Two square steel tubes, 40 × 40 mm and 260 mm between centres, form the column of a service robot. This part joins their upper ends and carries the neck in the middle between them. The neck ends in a 74 mm disc with four M5 threads on a 29 mm radius, in line with and square to the row of tubes. Leads pass up through its 34 mm bore. Four screws that hold the head, 163 mm further up, lie on the same radius at 45° to the threads, and must be reached from below with a driver. Someone may push the head with 100 N in any direction, 281 mm above the tubes' ends. The yearly need is 200.

The push gives 100 N × 0.281 m = 28 N m at the middle of a 260 mm span. I use 4 mm mild steel, laser-cut, welded to both tubes and coated with the column.

The plate is 312 mm long, so 6 mm stands out round each tube for a fillet weld. It is 52 mm deep at the ends and widens to 84 mm under the neck. A sideways push bends it just outside the neck's disc with 108 N × 93 mm = 10 N m, or 45 MPa. A push from the front twists each arm with 14 N m, about 40 MPa beside the tube.

The middle hole matches the 34 mm bore. Four 5.5 mm holes take the M5 screws from below. Between them, four 8 mm holes let a driver through to the head's screws, so the head comes off while the neck stays bolted.

CAD program (CadQuery, mm):

```python
"""Top plate."""

import math
import cadquery as cq


def mirrored(half):
    return half + [(-x, *rest) for x, *rest in reversed(half)]


def polar(radius, angle):
    return (radius * math.cos(math.radians(angle)), radius * math.sin(math.radians(angle)))


CLEAR = {3: 3.4, 4: 4.5, 5: 5.5, 6: 6.6, 8: 9}  # clearance holes
TOP_T, TOP_OUTLINE = 4, mirrored([(45, -42), (156, -26), (156, 26), (45, 42)])
FLANGE_R = 29
NECK_WAY = 34
DRIVER_WAY = 8
NECK_BOLTS = [polar(FLANGE_R, a) for a in (0, 90, 180, 270)]
HEAD_BOLTS = [polar(FLANGE_R, a) for a in (45, 135, 225, 315)]


plate = (
    cq.Workplane("XY")
    .polyline(TOP_OUTLINE)
    .close()
    .extrude(TOP_T)
    .edges("|Z and (not (<X or >X))")
    .fillet(20)
    .edges("|Z and (<X or >X)")
    .fillet(5)
    .faces(">Z")
    .workplane(origin=(0, 0, TOP_T))
    .hole(NECK_WAY)
    .pushPoints(NECK_BOLTS)
    .hole(CLEAR[5])
    .pushPoints(HEAD_BOLTS)
    .hole(DRIVER_WAY)
)

result = plate
```
